Design the body of a 3/4 in water ball valve, 200,000 a year. Datum: ball centre, x along the pipe, z up the stem.

- Pipe at the -x end: 3/4-14 NPT, 1-1/4 in spanner.
- Ball 31 mm; seat ring 26 mm across, back at x -14.
- From +x: M34 x 1.5 spigot reaching x 7.8, flange at x 16.
- Up the neck: 9.44 mm stem with 12.5 mm collar, washer above it topping at z 18; 12 mm packing, z 19.5 to 22.5; M13 x 0.75 gland, head from z 30.4.
- Lever tabs, y -10.2 to -12.9, down to z 22.6, must stop at x -3.35 and x 1.35 with 520 N.
- Drain cap, M8 x 1, sealing at x -18, y -29.5; passage 3 mm, from the pipe's side of the seat.

Shell test: 62 bar.

Neck, drain and lug stand out from the barrel, so cutting from solid would waste most of the brass. I hot forge CW617N, parted through pipe and stem axes. Lug and drain boss then lie along the pull, with 3 degrees of draft.

The chamber is 32.5 mm inside and 37 outside: at 62 bar, 6.2 x 32.5 / 4.5 = 45 MPa. The collar grows to 40 mm to keep 3 mm outside the M34 thread. The wrench end is an octagon, 31.5 mm across flats.

The socket is 16.5 mm deep, which takes a pipe wrench-tight and one turn further. The drain hole opens just beyond that pipe's tip.

The neck's hole is 9.5 mm, 3 mm smaller than the stem's collar, so pressure can't expel the stem. One lug, 4.4 mm wide at its tip, serves both stops. 520 N acting 3.3 mm out from the neck bends it at under 80 MPa.

The part in CadQuery (millimetres):

```python
"""Body."""

import cadquery as cq
from math import atan, ceil, cos, degrees, radians, tan

DRAFT, BLEND = 3, 1.5
SLOPE = tan(radians(DRAFT))
RELIEF, LEAD_IN = 1.5, 0.2  # run-out and countersink of the fine threads
NPT_PITCH, NPT_TAPER, NPT_ANGLE = 25.4 / 14, 1 / 16, 60
NPT_PITCH_D, NPT_H, NPT_FLAT = 25.12, 0.8 * NPT_PITCH, 0.07
NPT_MAJOR, NPT_MINOR = NPT_PITCH_D + NPT_H, NPT_PITCH_D - NPT_H  # at the socket's face
SOCKET_DEPTH, SOCKET_TURNS = 16.5, 8.5  # takes a pipe wrench-tight and one turn further
SOCKET_RELIEF, SOCKET_RELIEF_D = 2, 26
FLATS, FLATS_CORNER_R = 31.5, 4  # for a 1-1/4 in spanner
MOUTH_D, FACE_D = 27.8, 30.2
BORE = 19
SEAT_D = 26
SEAT_BACK = 14
BODY_END, BODY_CROWN, JOINT_X, JOINT_SEAM = -35.5, 15, 16, 0.2
CHAMBER_D, COLLAR_D = 37, 40
SHOULDER_X, SHOULDER_L, SHOULDER_R = -18.5, 2.2, 3
COLLAR_X, COLLAR_RAMP = 4, 2
FLASH_W, FLASH_H = 0.6, 0.12
NECK_D, NECK_TOP = 16.5, 29.5
LUG_X, LUG_Z, LUG_W, LUG_H, LUG_REACH = -1, 24.2, 4.4, 7, 13
LUG_R, LUG_ROOT_R, LUG_EDGE_R = 1.4, 0.8, 0.4
CAVITY_D, CAVITY_END, CAVITY_CHAMFER = 32.5, -11, 1.5
JOINT_D = 34
JOINT_DEPTH = 9
STEM_HOLE = 9.5
HEAD_Z = 15.7
HEAD_T = 1.5
THRUST_T = 0.8
RECESS_D = 12.8
RECESS_Z = HEAD_Z + HEAD_T + THRUST_T
PACKING_D = 12
PACKING_Z = 19.5
GLAND_D = 13
NECK_CORE, NECK_CORE_L, NECK_THREAD_L = 12.3, 7.3, 7  # the packing passes clear of the thread's crests
DRAIN_X, BOSS_D, BOSS_REACH, BOSS_CHAMFER = -18, 12, 21, 0.8
DRAIN_D, NIPPLE_REACH = 3, 29.5
NIPPLE_D = 8
NIPPLE_CORE = 6.7
NIPPLE_NOSE = 1.5


def box(p0, p1):
    """Selects what has its centre between two corners."""
    return cq.selectors.BoxSelector(p0, p1)


def turned(points):
    """A solid turned about the pipe's axis, from points (x, radius)."""
    return cq.Workplane("XY").polyline(points).close().revolve(360, (0, 0, 0), (1, 0, 0))


def crown(d, face, inward, angle, reach=2):
    """A turned chamfer across the flats or round the collar, which leaves an end face of diameter d."""
    return turned([(face, d / 2), (face, d / 2 + reach),
                   (face + inward * reach * tan(radians(angle)), d / 2 + reach)])


def pipe_thread():
    """The groove of a 3/4-14 NPT socket, winding up its taper from the face at z = 0."""
    cone, depth = atan(NPT_TAPER / 2), NPT_H + NPT_FLAT / 2
    lead = NPT_PITCH / cos(cone)
    crest = NPT_FLAT / 2
    base = crest + depth * tan(radians(NPT_ANGLE / 2))
    corners = [(NPT_MAJOR / 2 - depth, -base), (NPT_MAJOR / 2, -crest),
               (NPT_MAJOR / 2, crest), (NPT_MAJOR / 2 - depth, base)]
    # The flanks, crest and base are ruled between helices, one turn at a time
    turns = []
    for turn in range(ceil(SOCKET_TURNS)):
        rise = turn * NPT_PITCH
        length = min(1, SOCKET_TURNS - turn) * lead
        turns.append([
            cq.Wire.makeHelix(lead, length, r - rise * NPT_TAPER / 2, cq.Vector(0, 0, z + rise),
                              angle=-degrees(cone)).Edges()[0]
            for r, z in corners
        ])
    faces = [
        cq.Face.makeRuledSurface(a, b)
        for edges in turns
        for a, b in zip(edges, edges[1:] + edges[:1])
    ]
    # Both ends are closed
    for p in ([e.startPoint() for e in turns[0]], [e.endPoint() for e in turns[-1]]):
        faces.append(cq.Face.makeRuledSurface(cq.Edge.makeLine(p[0], p[1]), cq.Edge.makeLine(p[3], p[2])))
    return cq.Solid.makeSolid(cq.Shell.makeShell(faces))


def lug_section(growth):
    """The stop lug's rounded outline, grown by its draft."""
    return (
        cq.Sketch()
        .rect(LUG_W + 2 * growth, LUG_H + 2 * growth)
        .vertices()
        .fillet(LUG_R + growth)
    )


# The body's forged outside, parted through pipe and stem
barrel = (
    cq.Sketch()
    .polygon([(SHOULDER_X - SHOULDER_L, 0), (JOINT_X, 0), (JOINT_X, COLLAR_D / 2),
              (COLLAR_X + COLLAR_RAMP, COLLAR_D / 2), (COLLAR_X, CHAMBER_D / 2),
              (SHOULDER_X + SHOULDER_L, CHAMBER_D / 2), (SHOULDER_X - SHOULDER_L, FLATS - CHAMBER_D / 2),
              (SHOULDER_X - SHOULDER_L, 0)])
    .vertices(box((SHOULDER_X, 1, -1), (0, COLLAR_D, 1)))
    .fillet(SHOULDER_R)
    .reset()
    .vertices(box((0, 1, -1), (JOINT_X / 2, COLLAR_D, 1)))
    .fillet(BLEND)
    .reset()
)
octagon = (
    cq.Workplane("YZ")
    .polygon(8, FLATS / cos(radians(22.5)))
    .extrude(BODY_END)
    .edges("|X")
    .fillet(FLATS_CORNER_R)
)
body = (
    cq.Workplane("XY")
    .placeSketch(barrel)
    .revolve(360, (0, 0, 0), (1, 0, 0))
    .union(octagon)
    .edges(box((SHOULDER_X - 0.1, -FLATS, -FLATS), (SHOULDER_X + 0.85, FLATS, FLATS)))
    .fillet(BLEND)
)

# Neck and drain boss
body = (
    body.union(cq.Workplane("XY").circle(NECK_D / 2).extrude(NECK_TOP))
    .edges(box((-9, -9, 16), (9, 9, COLLAR_D / 2 + 0.5)))
    .fillet(BLEND)
)
boss = (
    cq.Workplane("XY", origin=(DRAIN_X, 0, 0))
    .polyline([(0, 0), (0, BOSS_CHAMFER - BOSS_REACH), (BOSS_D / 2, BOSS_CHAMFER - BOSS_REACH),
               (BOSS_D / 2 + BOSS_REACH * SLOPE, 0)])
    .close()
    .revolve(360, (0, 0, 0), (0, 1, 0))
)
body = (
    body.union(boss)
    .edges(box((DRAIN_X - BOSS_D / 2 - 0.5, -CHAMBER_D / 2 - 0.2, -BOSS_D / 2 - 0.5),
               (DRAIN_X + BOSS_D / 2 + 0.5, -14, BOSS_D / 2 + 0.5)))
    .fillet(BLEND)
)

# Stop lug
lug = (
    cq.Workplane("XZ", origin=(LUG_X, -LUG_REACH / 2, LUG_Z))
    .placeSketch(lug_section(LUG_REACH / 2 * SLOPE),
                 lug_section(0).moved(cq.Location((0, 0, LUG_REACH / 2))))
    .loft(ruled=True)
)
body = (
    body.union(lug)
    .edges(box((LUG_X - LUG_W / 2 - 1, -NECK_D / 2 - 0.2, LUG_Z - LUG_H / 2 - 1),
               (LUG_X + LUG_W / 2 + 1, -7, LUG_Z + LUG_H / 2 + 1)))
    .fillet(LUG_ROOT_R)
)
body = body.faces("|Y").faces(">Z").edges().fillet(LUG_EDGE_R)

# The seam of the trimmed flash runs all round; it is drawn on the barrel only
flash = (
    cq.Workplane("XZ")
    .placeSketch(barrel.moved(cq.Location((0, FLASH_H, 0))))
    .extrude(FLASH_W / 2, both=True)
)
body = body.union(flash).union(flash.mirror("XY"))
body = body.cut(crown(COLLAR_D - 2 * JOINT_SEAM, JOINT_X, -1, 45))

# Ball chamber, waterway, seat pocket and the thread for the end piece
body = body.cut(turned([
    (BODY_END, 0),
    (JOINT_X, 0),
    (JOINT_X, JOINT_D / 2 + LEAD_IN),
    (JOINT_X - LEAD_IN, JOINT_D / 2),
    (JOINT_X - JOINT_DEPTH, JOINT_D / 2),
    (JOINT_X - JOINT_DEPTH, CAVITY_D / 2),
    (CAVITY_END + CAVITY_CHAMFER, CAVITY_D / 2),
    (CAVITY_END, CAVITY_D / 2 - CAVITY_CHAMFER),
    (CAVITY_END, SEAT_D / 2),
    (-SEAT_BACK, SEAT_D / 2),
    (-SEAT_BACK, BORE / 2),
    (BODY_END, BORE / 2),
]))

# Stem guide, recess for its collar, stuffing box and gland thread
stem_bore = (
    cq.Workplane("XZ")
    .polyline([
        (0, 0),
        (RECESS_D / 2, 0),
        (RECESS_D / 2, RECESS_Z),
        (STEM_HOLE / 2, RECESS_Z),
        (STEM_HOLE / 2, PACKING_Z),
        (PACKING_D / 2, PACKING_Z),
        (PACKING_D / 2, NECK_TOP - NECK_CORE_L),
        (NECK_CORE / 2, NECK_TOP - NECK_CORE_L),
        (NECK_CORE / 2, NECK_TOP - NECK_THREAD_L),
        (GLAND_D / 2, NECK_TOP - NECK_THREAD_L),
        (GLAND_D / 2, NECK_TOP - LEAD_IN),
        (GLAND_D / 2 + LEAD_IN, NECK_TOP),
        (0, NECK_TOP),
    ])
    .close()
    .revolve(360, (0, 0, 0), (0, 1, 0))
)
body = body.cut(stem_bore)

# Drain nipple
nipple_tip = NIPPLE_REACH - NIPPLE_NOSE
nipple = (
    cq.Workplane("XY", origin=(DRAIN_X, 0, 0))
    .polyline([
        (0, -NIPPLE_REACH),
        (NIPPLE_CORE / 2, -NIPPLE_REACH),
        (NIPPLE_CORE / 2, -nipple_tip),
        (NIPPLE_D / 2, -nipple_tip + (NIPPLE_D - NIPPLE_CORE) / 2),
        (NIPPLE_D / 2, -BOSS_REACH - RELIEF),
        (NIPPLE_CORE / 2, -BOSS_REACH - RELIEF),
        (NIPPLE_CORE / 2, -BOSS_REACH),
        (BOSS_D / 2 - BOSS_CHAMFER, -BOSS_REACH),
        (BOSS_D / 2, BOSS_CHAMFER - BOSS_REACH),
        (0, BOSS_CHAMFER - BOSS_REACH),
    ])
    .close()
    .revolve(360, (0, 0, 0), (0, 1, 0))
)
drain = cq.Workplane("XZ", origin=(DRAIN_X, 0, 0)).circle(DRAIN_D / 2).extrude(NIPPLE_REACH)
body = body.union(nipple).cut(drain)

# The crowned face of the wrench end, and its 3/4-14 NPT socket: taper bore, countersink, relief and thread
mouth = cq.Plane(origin=(BODY_END, 0, 0), xDir=(0, 1, 0), normal=(1, 0, 0))
taper_bore = cq.Solid.makeCone(NPT_MINOR / 2, (NPT_MINOR - SOCKET_DEPTH * NPT_TAPER) / 2, SOCKET_DEPTH,
                               mouth.origin, mouth.zDir)
countersink = cq.Solid.makeCone(MOUTH_D / 2, BORE / 2, (MOUTH_D - BORE) / 2, mouth.origin, mouth.zDir)
relief = (
    cq.Workplane(mouth)
    .workplane(offset=SOCKET_DEPTH - SOCKET_RELIEF)
    .circle(SOCKET_RELIEF_D / 2)
    .extrude(SOCKET_RELIEF)
)
body = (
    body.cut(crown(FACE_D, BODY_END, 1, BODY_CROWN))
    .cut(cq.Workplane(obj=taper_bore))
    .cut(cq.Workplane(obj=countersink))
    .cut(relief)
    .cut(cq.Workplane(obj=pipe_thread().moved(mouth.location)))
)

result = body
```
